The tool drive of a robot has its motor beside the axis, so that hoses can pass through the middle. This gear brings the motor's torque to the hollow input shaft. Heights are from the shaft's shoulder.

- Pinion: 42 teeth, module 1.5, 20°, no profile shift, hardened; 115.5 mm from the shaft's axis; its teeth reach from −3 to 16 mm.
- Shaft: spigot of 84 mm, 12 mm long; shoulder 114 mm across with six M5 threads on a 100 mm circle.
- Housing: 90 mm radius, ceiling at 22 mm. The M5 heads, 5 mm high, must fit below it.
- Torque up to 100 N m, in both directions; up to 1,090 rpm.
- Gear oil, 0 to 55 °C outside, three shifts.
- 400 needed a year.

Centre distance and pinion fix the tooth count: 2 × 115.5/1.5 − 42 = 112.

At 84 mm pitch radius, 100 N m gives 1.19 kN on the teeth. With a face of 14 mm the root sees about 1,190/(14 × 1.5 × 0.45) = 126 MPa. That is modest for case-hardened 16MnCr5, which is chosen for wear against a hard pinion at 9.6 m/s. The pinion overlaps the face by 3 mm below and 2 mm above, so small errors in height do not narrow the contact.

The blank is a plain disc turned from tube, since the middle is open anyway. Both faces are flat, so the hob runs through freely. After hardening the 84 mm bore is ground, which puts the teeth true to the shaft.

Six 5.5 mm holes pass the screws. The tips reach 85.5 mm radius, 4.5 mm inside the housing, and the screw heads end 3 mm under its ceiling.

The part in FreeCAD (millimetres):

```python
"""A6 gear."""

import math
import FreeCAD as App
import Part
from FreeCAD import Vector

CLEAR = {3: 3.4, 4: 4.5, 5: 5.5, 6: 6.6, 8: 9, 10: 11, 12: 13.5, 16: 17.5, 24: 26}
BACKLASH = 0.12
A6_MODULE = 1.5
A6_WHEEL = 112
HAND_GEAR = {"sleeve": 84, "wheel_from": 90, "wheel_to": 104, "wheel_circle": 100}


def polar(r, angle, z=0):
    return Vector(r * math.cos(math.radians(angle)), r * math.sin(math.radians(angle)), z)


def circle_of(d, count, start=0.0, z=0):
    return [polar(d / 2, start + 360 * k / count, z) for k in range(count)]


def teeth(module, count):
    """Involute teeth of 20 degrees; the first lies on +x."""
    pitch_r, pressure = module * count / 2, math.radians(20)
    base, tip, root = pitch_r * math.cos(pressure), pitch_r + module, pitch_r - module * 1.25
    thick = module * math.pi / 2 - BACKLASH

    def unrolled(r):
        return math.tan(math.acos(base / r)) - math.acos(base / r)

    def half(r):
        return math.degrees(thick / (2 * pitch_r) + unrolled(pitch_r) - unrolled(r))

    middle = (root + tip) / 2
    edges = []
    for k in range(count):
        a, after = 360 * k / count, 360 * ((k + 1) % count) / count
        rise = [polar(r, a - half(r)) for r in (root, middle, tip)]
        fall = [polar(r, a + half(r)) for r in (tip, middle, root)]
        edges += [
            Part.Arc(*rise).toShape(),
            Part.LineSegment(rise[-1], fall[0]).toShape(),
            Part.Arc(*fall).toShape(),
            Part.LineSegment(fall[-1], polar(root, after - half(root))).toShape(),
        ]
    return Part.Face(Part.Wire(edges))


WHEEL_THICK = HAND_GEAR["wheel_to"] - HAND_GEAR["wheel_from"]
WHEEL_SCREWS = circle_of(HAND_GEAR["wheel_circle"], 6, 30, -1)

wheel = teeth(A6_MODULE, A6_WHEEL).extrude(Vector(0, 0, WHEEL_THICK))

sleeve_r = HAND_GEAR["sleeve"] / 2
wheel = wheel.cut(Part.makeCylinder(sleeve_r, WHEEL_THICK + 2, Vector(0, 0, -1)))
wheel = wheel.cut(Part.makeCone(sleeve_r + 1.8, sleeve_r, 1.8, Vector(0, 0, -1)))

for p in WHEEL_SCREWS:
    wheel = wheel.cut(Part.makeCylinder(CLEAR[5] / 2, WHEEL_THICK + 2, p))

result = wheel
Part.show(result)
```
